- Rear end of a quick-change torch neck. It plugs into a holder on the robot and passes current, gas and wire.
- Datum: the holder's front face, 26 mm across; plus is toward the neck.
- Holder: 16 mm socket, 16 mm deep, both edges of the front face chamfered 0.5 mm, with gas and a 4 mm wire liner arriving at its floor. A reamed hole for a 2.5 mm pin, 5 mm deep, lies 10.5 mm off the axis and sets the neck's direction.
- A locking sleeve passes over the piece with a 26.2 mm bore up to +10 mm and a 20.2 mm bore from there to +14 mm. Its step pulls backward with about 600 N.
- A sheath beyond it has a 20.4 mm bore up to +26 mm.
- Neck: copper tube, 14 mm outside, 8 mm bore, starting at +14 mm.
- 420 A at 60% duty; the gas must not leak. Changed often, by hand.
- Number a year: 400.

The current should cross a flat face under pressure, because a sliding plug wears and gets hot. A 25.6 mm collar therefore lands on the holder's face. With the edges chamfered it touches on about 260 mm², so the sleeve's 600 N gives 2.3 MPa, and 420 A makes 1.6 A/mm².

The tail only guides and seals. It is 15.96 mm thick, ends 1 mm above the socket's floor, and carries an O-ring of 12 × 2 in a 12.6 mm groove. A 6.5 mm bore leaves 21 mm² round the liner for gas.

The collar is 10 mm long, which puts its shoulder where the sleeve pulls. Beyond it the stem is 20 mm, to pass sleeve and sheath. The neck is pressed 12 mm deep into the stem with 0.07 mm of interference. The ring of metal round it is 162 mm², or 2.6 A/mm².

The pin is pressed into the collar and slips into the holder. All of it is turned from free-cutting brass; only the pin hole is reamed afterwards.

CAD program (build123d, mm):

```python
"""Neck plug. The datum, the holder's front face, lies at z = 217; +z is toward the neck."""

import math
from dataclasses import dataclass, replace
from build123d import *

X, Y, Z = Vector(1, 0, 0), Vector(0, 1, 0), Vector(0, 0, 1)
LEAD = 0.5  # usual chamfer on seats, spigots and shaft ends; this piece has 0.3
PLAY = 0.04  # off the diameter of a spigot that slips into its seat
VERY_TIGHT = 0.07
THREADS = {3: (0.5, 2.5, 3.4, 6.5), 4: (0.7, 3.3, 4.5, 8), 5: (0.8, 4.2, 5.5, 10), 6: (1, 5, 6.6, 11), 8: (1.25, 6.8, 9, 14),
           10: (1.5, 8.5, 11, 18), 12: (1.75, 10.2, 13.5, 20), 16: (2, 14, 18, 26), 20: (1.5, 18.5, 22, 33)}
POINT = math.tan(math.radians(20))  # height of a 140 degree drill point over its radius


def on(origin, normal):
    """The plane of a face whose normal points out of the metal."""
    return Plane(origin, x_dir=Y if abs(Vector(normal).X) > 0.9 else X, z_dir=normal)


def down(z, x=0, y=0):
    return on((x, y, z), -Z)


def outline(*corners):
    """A face through corners (u, v) or (u, v, radius)."""
    runs = []
    for before, corner, after in zip(corners[-1:] + corners[:-1], corners, corners[1:] + corners[:1]):
        here, radius = Vector(*corner[:2]), corner[2] if len(corner) > 2 else 0
        a, b = ((Vector(*p[:2]) - here).normalized() for p in (before, after))
        half = math.radians(a.get_angle(b)) / 2
        reach = radius / math.tan(half)
        runs.append([here + a * reach, here + (a + b).normalized() * (radius / math.sin(half) - radius), here + b * reach] if radius else [here])
    edges = []
    for run, following in zip(runs, runs[1:] + runs[:1]):
        if len(run) == 3:
            edges.append(Edge.make_three_point_arc(*run))
        if (run[-1] - following[0]).length > 1e-6:
            edges.append(Edge.make_line(run[-1], following[0]))
    face = Face(Wire(edges))
    return face if face.normal_at().Z > 0 else -face


def spun(profile):
    """The solid of a profile (radius, z) or (radius, z, corner radius) about the z axis."""
    return Solid.revolve(Plane.XZ * outline(*profile), 360, Axis.Z)


def turn(profile, plane=Plane.XY, mode=Mode.ADD):
    return revolve(plane * (Plane.XZ * outline(*profile)), Axis(plane.origin, plane.z_dir), mode=mode)


def stepped(start, outside, inside=(), chamfer=LEAD):
    """The profile of a turned piece. outside, inside: (diameter, z at which it ends) from z = start on; a third value is the diameter at that end."""
    def side(steps):
        points, z = [], start
        for d, end, *cone in steps:
            for p in ((d / 2, z), ((cone[0] if cone else d) / 2, end)):
                points += [p] * (not points or points[-1] != p)
            z = end
        return points
    points = side(outside) + side(inside or [(0, outside[-1][1])])[::-1]
    profile = []
    for before, here, after in zip(points[-1:] + points[:-1], points, points[1:] + points[:1]):
        a, b = Vector(*before) - Vector(*here), Vector(*after) - Vector(*here)
        size = min(chamfer, 0.35 * a.length, 0.35 * b.length)
        if here[0] > 0 and size >= 0.15 and a.cross(b).Z < 0 and abs(a.get_angle(b) - 90) < 1:
            profile += [(here[0] + v.X * size / v.length, here[1] + v.Y * size / v.length) for v in (a, b)]
        else:
            profile.append(here)
    return profile


@dataclass(frozen=True)
class Cut:
    """A machined feature, square to the face it starts from."""
    face: Plane

    def at(self, place):
        return replace(self, face=Plane(place * self.face.location))

    @property
    def places(self):
        return [self.face.location * Pos(*p) for p in self.points]

    def spread(self, solid):
        return [solid.moved(place) for place in self.places]


@dataclass(frozen=True)
class Holes(Cut):
    """Drilled holes. kind: "drill", "ream" or "tap"; sunk: a counterbore (diameter, height above the face); cone: the diameter of a countersink."""
    points: list
    d: float
    depth: float
    kind: str = "drill"
    through: bool = False
    sunk: tuple = ()
    above: float = 0
    point: float = POINT
    cone: float = 0

    @property
    def drill(self):
        return THREADS[self.d][1] if self.kind == "tap" else self.d

    @property
    def drilled(self):
        return self.depth + (2.5 * THREADS[self.d][0] if self.kind == "tap" and not self.through else 0)

    def solids(self):
        r, core = self.d / 2, self.drill / 2
        head = [(0, self.sunk[1]), (self.sunk[0] / 2, self.sunk[1]), (self.sunk[0] / 2, 0), (r, 0)] if self.sunk else [(0, self.above), (r, self.above)]
        if self.cone:
            head = [(0, self.above), (self.cone / 2 + self.above, self.above), (r, r - self.cone / 2)]
        foot = [(core, -self.depth), (core, -self.drilled)] if self.drilled > self.depth else []
        return self.spread(spun(head + [(r, -self.depth)] + foot + [(0, -self.drilled - (0 if self.through else core * self.point))]))

    def listed(self):
        """As the threads of a piece."""
        place = lambda p, z: list((self.face.location * Pos(*p, z)).position)
        return [{"male": False, "d": self.d, "pitch": THREADS[self.d][0], "from": place(p, 0), "to": place(p, -self.depth)} for p in self.points]


def cut(*features):
    """Takes machined features out of the piece that is being built."""
    for feature in features:
        add(feature.solids(), mode=Mode.SUBTRACT)


def turned(profile, *features):
    with BuildPart() as piece:
        turn(profile)
        cut(*features)
    return piece.part


HOLDER_END = 217
SOCKET_FLOOR = 201
PLUG_RING_Z = 213.5
PLUG_SHOULDER = 227
NECK_START = 231
NECK_PIN, PLUG_END = (0, 10.5), NECK_START + 12
NECK_TUBE = 14
NECK_PLUG = stepped(SOCKET_FLOOR + 1, [(16 - PLAY, PLUG_RING_Z - 1.4), (12.6, PLUG_RING_Z + 1.4), (16 - PLAY, HOLDER_END), (25.6, PLUG_SHOULDER), (20, PLUG_END)],
                    [(6.5, NECK_START), (NECK_TUBE - VERY_TIGHT, PLUG_END)], 0.3)
PLUG_HOLE = Holes(down(HOLDER_END), [(0, -NECK_PIN[1])], 2.5 - 0.02, 5, "ream")

result = turned(NECK_PLUG, PLUG_HOLE)
```
